The rear axle of our four-wheeled robot is a hollow aluminium beam with 4 mm walls, held above the deck by four M6 bolts. Each bolt goes down through the beam's upper wall and an 8.7 mm hole in the deck, into a nut pressed into that hole from below. I need the piece that goes round each bolt and carries the clamping force.

From the deck's top face, the lower wall lies from 10 to 14 mm up and has a 21 mm hole; the underside of the upper wall is 36 mm up. The beam must stand on your piece alone.

When a wheel strikes a kerb, one bolt is pulled with up to 2.4 kN, while a spacer on the other side is pressed with up to 2 kN. The place is dry. 1,200 a year.

Without a spacer the bolt would pull the beam's upper wall down, and never hold a preload. A plain sleeve, 36 mm long, stands on the deck, passes the lower wall and meets the upper one from inside.

The hole allows 21 mm, so I take 20 mm bar of 6061 and leave 0.5 mm all round. The bore is 6.6 mm for the M6 bolt. With 0.5 mm chamfers outside, each end has π/4 × (19² - 6.6²) = 249 mm² of face. The deck's 8.7 mm hole leaves the lower one π/4 × (19² - 8.7²) = 224 mm² to stand on. A bolt clamped to 5 kN presses the upper end with 20 MPa and the lower with 22 MPa, which is mild for this alloy and for the beam's thin wall. The same 5 kN is twice the kerb's 2.4 kN, so the joint stays shut.

Turning from bright bar leaves the outside as bought. Only the bore, the faces and their chamfers are cut, and the lengths must match, or the beam rocks on three.

The model, in FreeCAD:

```python
"""Axle spacer."""

import FreeCAD as App
import Part
from FreeCAD import Vector

ARM_TOP = 307
TRAY_SEAT = 73
TUB_TOP = 335
DECK_T = 5
DECK = TUB_TOP + DECK_T
BEAM_T = 4
BEAM_TOP = ARM_TOP + TRAY_SEAT
SPACER_D = 20
CLEARANCE = {3: 3.4, 4: 4.5, 5: 5.5, 6: 6.6, 8: 9}

length = BEAM_TOP - BEAM_T - DECK

spacer = Part.makeCylinder(SPACER_D / 2, length)
rims = [e for e in spacer.Edges if isinstance(e.Curve, Part.Circle)]
spacer = spacer.makeChamfer(0.5, rims)
spacer = spacer.cut(Part.makeCylinder(CLEARANCE[6] / 2, length + 2, Vector(0, 0, -1)))

result = spacer
Part.show(result)
```
